A small rubber track runs between two side pieces; this is the outer one. It carries the wheels' pins and keeps wires and fingers off the belt. Datum: midway between the axles, on the inner piece's face; x along the track, y away from the glass, z outward.

- Pins: 3 mm, at x = ±26.25, y = 0, ending at z = 26.7.
- Belt: radius 24 mm round each pin, from z = 1 to 25. It touches glass at y = -24.
- Wheels: one on each pin, outer face at z = 24.5, with a recess 33 mm across in which the hub ends at z = 21.3.
- Inner piece: at y = 22, a round seat of 5.66 mm at x = 48 and a slot of 6.46 x 5.66 mm at x = -48, both 1 mm deep; behind them, for the screws, a 3.2 mm hole and a slot of 4 x 3.2 mm.
- Chassis: floor at y = -9.5; posts with screw holes at x = ±57, z = 21, tops at y = -2.5.

The glass pushes each wheel with 37 N, and 52 N of the total leaves through these posts. It gets wet. Yearly need: 100,000. Avoid side slides in the mould.

Plate, hood and pin seats in one moulding keep both pins in line, so I mould it in PA6-GF30, which is stiff enough for thin walls under the wheel loads.

The plate is 2 mm thick and starts at z = 26, 1 mm from the belt's side. The hood's inner radius is 24.8 mm there, which clears the tread by 0.8 mm; draft opens that to 1.1 mm at the free edge. Below, the hood is open for the belt.

Bosses of 7.4 mm reach in to z = 21.5, so each pin is held over about 5 mm.

Two long posts enter the inner piece by 1 mm. They are 5.6 mm across at the tip: the round seat centres one, and the slot takes the scatter of their distance. They are cored from outside against sink marks, and ribs tie them to the hood.

The lugs for the chassis are 2.5 mm thick. Their screw slots open along z, so they need no slide.

The model, in CadQuery:

```python
"""Outer shell. The hood over the belt and the outer plate with both pin seats."""

import math
import cadquery as cq

WALL = 2
DRAFT, RIB_DRAFT = 1, 0.6
THIN_COVE = 0.75
PILOT = 2.35
CLEAR = 3.2
BOSS = 6
FLOOR_Z = 14
DECK_Z = FLOOR_Z + WALL
BELT_W = 24
BELT_R = 24
BELT_Z = 1.5
BELT_PITCH = 5
BELT_TEETH = 48
WHEEL_TEETH = 27
AXLE_X = (BELT_TEETH - WHEEL_TEETH) * BELT_PITCH / 4
AXLES_Z, BAY_W = BELT_Z + BELT_R, BELT_W + 2
SILL = DECK_Z - AXLES_Z
HOOD_R, HOOD_T = 26.5, 1.7
PIN_D = 3
PIN_END = 26.7
PIN_BOSS_Z = 21.5
SHELL_SCREWS = [(s * 48, 22) for s in (1, -1)]
SHELL_BOSS = 5.6
SPIGOT = 1
LUG_X, LUG_END, LUG_Y, LUG_T, LUG_ZS = 57, 61, -2.5, 2.5, (-6.5, 21)


def level(z):
    return cq.Workplane("XY", origin=(0, 0, z))


def bore(d, z0, z1, at, lead=0.3, lean=0):
    """Holes from the mouth z0 to z1, with a lead-in; they narrow on the way by the draft angle."""
    step, taper = math.copysign(lead, z1 - z0), abs(z1 - z0) * math.tan(math.radians(lean))
    solid = (
        cq.Workplane("XZ")
        .polyline([(0, z0), (d / 2 + lead, z0), (d / 2, z0 + step), (d / 2 - taper, z1), (0, z1)])
        .close()
        .revolve(360, (0, 0, 0), (0, 1, 0))
        .val()
    )
    return cq.Workplane("XY").pushPoints(at).eachpoint(lambda loc: solid.moved(loc))


def shell_plate():
    """The side plate that both shells share."""
    end, x = AXLE_X + HOOD_R, SHELL_SCREWS[0][0]
    foot = LUG_END + 0.2 - (BOSS + 2)
    half = [(foot, SILL), (foot, LUG_Y), (LUG_END, LUG_Y), (LUG_END, LUG_Y + LUG_T), (end, LUG_Y + LUG_T), (end, HOOD_R)]
    return (
        level(BAY_W)
        .polyline(half + [(-px, py) for px, py in reversed(half)])
        .close()
        .extrude(WALL)
        .edges("|Z and >Y")
        .fillet(end - x)
    )


def arch(r, sill, z):
    end, k = AXLE_X + r, r * math.sqrt(0.5)
    return (
        level(z)
        .moveTo(-end, sill)
        .lineTo(-end, 0)
        .threePointArc((-AXLE_X - k, k), (-AXLE_X, r))
        .lineTo(AXLE_X, r)
        .threePointArc((AXLE_X + k, k), (end, 0))
        .lineTo(end, sill)
        .close()
    )


def lug_part(s, top, bottom, z):
    """The part of a lug from top down to bottom; the lug has its nominal size at z."""
    x0, x1 = AXLE_X + HOOD_R - 0.6, LUG_END - 0.1
    grow = 2 * (top - z) * math.tan(math.radians(RIB_DRAFT))
    down = cq.Plane(origin=(s * (x0 + x1) / 2, LUG_Y + LUG_T / 2, top), xDir=(1, 0, 0), normal=(0, 0, -1))
    return cq.Workplane(down).rect(x1 - x0 + grow, LUG_T + grow).extrude(top - bottom, taper=RIB_DRAFT)


def lug_slot(x, z1, z):
    return (
        cq.Workplane("XZ", origin=(0, LUG_Y + LUG_T + 1, 0))
        .moveTo(x - CLEAR / 2, z)
        .threePointArc((x, z + CLEAR / 2), (x + CLEAR / 2, z))
        .lineTo(x + CLEAR / 2 + 0.1, z1 - 1)
        .lineTo(x - CLEAR / 2 - 0.1, z1 - 1)
        .close()
        .extrude(LUG_T + 2)
    )


axles, mid = [(AXLE_X, 0), (-AXLE_X, 0)], HOOD_R - HOOD_T / 2

# The hood, open at the sill, with a cove where its inside meets the plate
flare = BAY_W * math.tan(math.radians(RIB_DRAFT))
hood = arch(HOOD_R, SILL, BAY_W).extrude(-BAY_W, taper=RIB_DRAFT)
hood = hood.cut(arch(HOOD_R - HOOD_T + flare, SILL - 1, 0).extrude(BAY_W, taper=RIB_DRAFT))
body = (
    shell_plate()
    .union(hood)
    .faces(cq.selectors.NearestToPointSelector((0, 8, BAY_W)))
    .edges("not <Y")
    .fillet(THIN_COVE)
)

# Ribs from the hood to the screw bosses
for x, y in SHELL_SCREWS:
    root = cq.Vector(math.copysign(AXLE_X, x), 0)
    a = cq.Vector(x, y)
    b = root + (a - root).normalized() * (mid + 0.3)
    angle = math.degrees(math.atan2(b.y - a.y, b.x - a.x))
    rib = (
        level(BAY_W)
        .pushPoints([((a.x + b.x) / 2, (a.y + b.y) / 2)])
        .slot2D((b - a).Length + 1.8, 1.8, angle)
        .extrude(-BAY_W, taper=RIB_DRAFT)
    )
    body = body.union(rib)

# Screw bosses, with their pilot holes and the recesses from outside
body = body.union(
    level(-SPIGOT).pushPoints(SHELL_SCREWS).circle(SHELL_BOSS / 2).extrude(BAY_W + SPIGOT, taper=-RIB_DRAFT)
)
body = body.cut(bore(PILOT, -SPIGOT, 9 - SPIGOT, SHELL_SCREWS, lean=RIB_DRAFT))
body = body.cut(
    level(BAY_W + WALL)
    .pushPoints(SHELL_SCREWS)
    .circle((BOSS - 2.8) / 2)
    .extrude(11 - BAY_W - WALL, taper=RIB_DRAFT)
)

# Pin seats
body = body.union(
    level(BAY_W).pushPoints(axles).circle((PIN_D + 4.4) / 2).extrude(PIN_BOSS_Z - BAY_W, taper=DRAFT)
)
body = body.cut(bore(PIN_D, PIN_BOSS_Z, PIN_END + 0.1, axles))

# A lug at each end, slotted for the screw
lug_z = LUG_ZS[1]
for s in (1, -1):
    body = body.union(lug_part(s, BAY_W, lug_z, lug_z))
    body = body.union(lug_part(s, lug_z, lug_z - 4.5, lug_z))
    body = body.cut(lug_slot(s * LUG_X, lug_z - 4.5, lug_z))

result = body
```
